- Walls of an electrical cabinet beside a gas grill. The open side faces left, for a door.
- Datum: its right rear lower corner, level with the top of a low housing. Distances run left, forward and up.
- The housing's side is 62 left; beyond it the cabinet overhangs. A floor's flanges hang there, with screws 95 and 178 left, 22 below. The housing's rear end is 41 forward, so the cabinet overhangs there too.
- Equipment and wiring need 204 depth from the right wall. Front to rear is 404, height 620.
- Door: gasket 16 wide; screws 12 from front and rear, at 22, 302 and 582 up.
- Rear wall: 80 mm fan at 115 left, 512 up, screws 71.5 square; switch, 6 mm shaft, at 135 left, 192 up, with two M4 screws 28 apart, side by side; M16 gland at 135 left, 62 up.
- Right wall: M6 stay, 20 forward, 592 up; cable tie saddle, ST3.5 screw, 147 forward, 14 up.
- Contents 5 kg. Greasy steam, wet cloths. 150 a year.

One sheet makes all three walls and both door flanges, so there are no corner seams to weld or seal. It is 0.8 mm 304, laser-cut with every opening and folded four times. Contents of 5 kg need no more, as the folds stiffen the edges.

Outside it is 404 × 211, which leaves room for the wiring. The two flanges are 22 wide, so the 16 mm gasket seats fully on them. Their 2.7 mm pilots take the door screws.

The walls run 33 below the housing's top where the cabinet overhangs its side, and are cut back to that level over the housing and behind it. The skirts hide the floor's flanges and let water drip clear.

The fan has a 76 mm opening with four 4.5 mm holes, the gland 16.2 and the switch shaft 8, with a 4.5 mm hole on either side for the switch's screws. A 6.6 mm hole high on the right takes the stay, and a 3.9 mm hole low down the tie saddle's screw.

The model, in build123d:

```python
"""Cabinet shell. The origin lies 213 left and 404 forward of the brief's datum, at the same height; x runs right, y to the rear and z up."""

import math
from functools import cache
from build123d import *

RIGHT = (1, 0, 0)
LEFT = (-1, 0, 0)
BACK = (0, 1, 0)
FRONT = (0, -1, 0)
UP = (0, 0, 1)
CLEAR = {3: 3.4, 4: 4.5, 5: 5.5, 6: 6.6, 8: 9, 10: 11}
SHEET_CLEAR, SHEET_PILOT = 3.9, 2.7  # for ST3.5 sheet screws
LIGHT = 0.8


def grid(firsts, seconds):
    return [(a, b) for a in firsts for b in seconds]


def square(centre, a, b=None):
    return grid((centre[0] - a / 2, centre[0] + a / 2), (centre[1] - (b or a) / 2, centre[1] + (b or a) / 2))


def around(centre, size):
    return (centre - size / 2, centre + size / 2)


def on(origin, z=UP, x=None):
    """A place with its z and x along the given ways."""
    return Plane(origin, x_dir=x or (BACK if z[0] else RIGHT), z_dir=z).location


PORTAL_Y = 551
HOUSE_X = (-437, -346.8)
HOUSE_TOP = 228
CAB_X, CAB_Y, CAB_Z = (-588, -375), (167, 571), (195, 849)
CABINET_AT = (CAB_X[0], CAB_Y[0], HOUSE_TOP)
SKIRT_SCREWS = grid((-553, -470), (206,))
DOOR_SCREWS, STAY_Z = grid((CAB_Y[0] + 12, CAB_Y[1] - 12), (250, 530, 810)), 820
CAB_FAN = (-490, 740)
MAIN_SWITCH = (-510, 420)
GLAND = (-510, 290)
TIE_SCREW = (424, 242)
DOOR_GAP = 1.6
FAN_FILTER = (90, 71.5)
BASE = (Align.CENTER, Align.CENTER, Align.MIN)
CUT = Mode.SUBTRACT


def about(datum):
    """Builds a piece about its datum, from sizes that are measured in the machine."""
    return Locations(-Vector(datum))


def point(way, level, spot):
    """The point at that level along the axis of way; spot gives the other two coordinates."""
    k = [abs(v) for v in way].index(1)
    return (*spot[:k], level, *spot[k:])


def block(x, y, z, mode=Mode.ADD):
    with Locations(tuple(sum(span) / 2 for span in (x, y, z))):
        Box(*(abs(b - a) for a, b in (x, y, z)), mode=mode)


def rounds(way, level, spots, d, length, mode=Mode.ADD):
    with Locations(*[on(point(way, level, spot), way) for spot in spots]):
        Cylinder(d / 2, length, align=BASE, mode=mode)


def holes(way, level, spots, d, depth):
    rounds(way, level, spots, d, depth, CUT)


def outline(plane, corners):
    """A face through corners (a, b) or (a, b, radius)."""
    ends = []
    for before, here, after in zip([corners[-1], *corners], corners, [*corners[1:], corners[0]]):
        p, radius = Vector(here[:2]), here[2] if len(here) > 2 else 0
        u, v = (Vector(before[:2]) - p).normalized(), (Vector(after[:2]) - p).normalized()
        half = math.radians(u.get_angle(v)) / 2
        reach = radius / math.tan(half) if radius else 0
        ends.append((p + u * reach, p + (u + v).normalized() * (radius / math.sin(half) - radius) if radius else None, p + v * reach))
    with BuildSketch(plane) as sketch:
        with BuildLine():
            for (start, middle, end), following in zip(ends, [*ends[1:], ends[0]]):
                if middle is not None:
                    ThreePointArc(start, middle, end)
                if (following[0] - end).length > 1e-6:
                    Line(end, following[0])
        make_face()
    return sketch.sketch


def prism(way, span, corners, mode=Mode.ADD):
    """An outline extruded along RIGHT (corners are y, z), BACK (x, z) or UP (x, y)."""
    plane = {RIGHT: Plane.YZ.offset(min(span)), BACK: Plane.XZ.offset(-min(span)), UP: Plane.XY.offset(min(span))}[way]
    add(extrude(outline(plane, corners), abs(span[1] - span[0]), dir=way, mode=Mode.PRIVATE), mode=mode)


def folded(way, span, path, t, radius=None):
    """Sheet that follows path, with its thickness on the left of it; inside radius one thickness, or a corner's third number."""
    points = [Vector(p[:2]) for p in path]
    lefts = [(b - a).normalized().rotate(Axis.Z, 90) for a, b in zip(points, points[1:])]
    face, back = [], []
    for p, given, m, n in zip(points, path, [lefts[0], *lefts], [*lefts, lefts[-1]]):
        q, turn, r = p + (m + n) * (t / (1 + m.dot(n))), m.cross(n).Z, given[2] if len(given) > 2 else radius or t
        near, far = (0, 0) if abs(turn) < 1e-9 else (r + t, r) if turn > 0 else (r, r + t)
        face.append((p.X, p.Y, near))
        back.append((q.X, q.Y, far))
    prism(way, span, face + back[::-1])


DOOR_IN = CAB_X[0] + LIGHT
CAB_LEFT = DOOR_IN + DOOR_GAP


@cache
def make_cabinet_shell():
    x1, (y0, y1) = CAB_X[1], CAB_Y
    with BuildPart() as p, about(CABINET_AT):
        folded(UP, (CAB_Z[0], CAB_Z[1] - LIGHT), [(CAB_LEFT, y0 + 22), (CAB_LEFT, y0), (x1, y0), (x1, y1), (CAB_LEFT, y1), (CAB_LEFT, y1 - 22)], LIGHT)
        block((HOUSE_X[0] - 1, x1), CAB_Y, (CAB_Z[0], HOUSE_TOP), CUT)
        holes(BACK, y0, SKIRT_SCREWS, SHEET_CLEAR, y1 - y0)
        holes(RIGHT, CAB_LEFT, DOOR_SCREWS, SHEET_PILOT, LIGHT)
        holes(LEFT, x1, [(PORTAL_Y, STAY_Z)], CLEAR[6], LIGHT)
        holes(LEFT, x1, [TIE_SCREW], SHEET_CLEAR, LIGHT)
        holes(FRONT, y1, [CAB_FAN], 76, LIGHT)
        holes(FRONT, y1, square(CAB_FAN, FAN_FILTER[1]), CLEAR[4], LIGHT)
        holes(FRONT, y1, [MAIN_SWITCH], 8, LIGHT)
        holes(FRONT, y1, grid(around(MAIN_SWITCH[0], 28), MAIN_SWITCH[1:]), CLEAR[4], LIGHT)
        holes(FRONT, y1, [GLAND], 16.2, LIGHT)
    return p.part


result = make_cabinet_shell()
```
